The faceplate of a welding turntable is live, while the screws that hold it are not. Each screw head sits in an open counterbore, where spatter and swarf could bridge the gap. Design the lining that prevents this.

From the counterbore's floor upward: the bore is 16.5 mm wide and 14 mm deep, ending at the work face, which fixtures lie on. An insulating washer and a steel washer, both 15 mm across, stack to 3.6 mm. On them sits an M8 cap screw with a 13 mm head, 8 mm high. The washers must keep the screw's full 18 kN, and the hex key must still get in. The lining has to stay put when the pocket is blown out with air. We use 15 per machine, 4,500 a year.

The sleeve fills the ring round the head and carries nothing, so phenolic laminate is strong enough even in thin walls. At 4,500 a year it is turned from rod and parted off.

Outside it is 16.4 mm, which leaves 0.05 mm a side for the glue that holds it. A small taper at the foot leads it in. The 13.5 mm bore passes the 13 mm head and leaves a 1.45 mm wall.

The washers are wider than the head, so the lowest 3.8 mm is opened to 15.2 mm. This skirt covers the steel washer's edge with a 0.6 mm wall. Its shoulder stays 0.2 mm above the 3.6 mm stack, so the clamping force bypasses the sleeve and the washers are held captive.

At 13.8 mm long it ends 0.2 mm under the work face, where no fixture can press on it.

The model, in build123d:

```python
"""Insulating sleeve. Lines a counterbore and keeps its washers captive; it bears no load."""

from build123d import *

DOWN = (Align.CENTER, Align.CENTER, Align.MAX)
SINK_DEPTH = 14
SLEEVE_D, SLEEVE_BORE, SLEEVE_L = 16.4, 13.5, SINK_DEPTH - 0.2  # fills the gap round each head up to the work face, 2.4 above the head
SKIRT_BORE, SKIRT_L = 15.2, 3.8  # and covers both washers


def outline(points):
    """A closed outline on XZ through (diameter, z) points, to be revolved."""
    with BuildSketch(Plane.XZ) as section:
        with BuildLine():
            Polyline([(d / 2, z) for d, z in points], close=True)
        make_face()
    return section.sketch


def drilled(diameter, depth):
    """A hole down from each current location."""
    Cylinder(diameter / 2, depth, align=DOWN, mode=Mode.SUBTRACT)


def from_below(points, z):
    return [Location((x, y, z), (180, 0, 0)) for x, y in points]


SLEEVE_PROFILE = [(SLEEVE_D - 0.6, 0), (SLEEVE_D, 0.5), (SLEEVE_D, SLEEVE_L)]


def turned(profile, bore):
    """A section from a profile that runs from end to end, and a plain bore."""
    return outline([(bore, profile[0][1]), *profile, (bore, profile[-1][1])])


with BuildPart() as sleeve:
    revolve(turned(SLEEVE_PROFILE, SLEEVE_BORE))
    with Locations(*from_below([(0, 0)], 0)):
        drilled(SKIRT_BORE, SKIRT_L)

result = sleeve.part
```
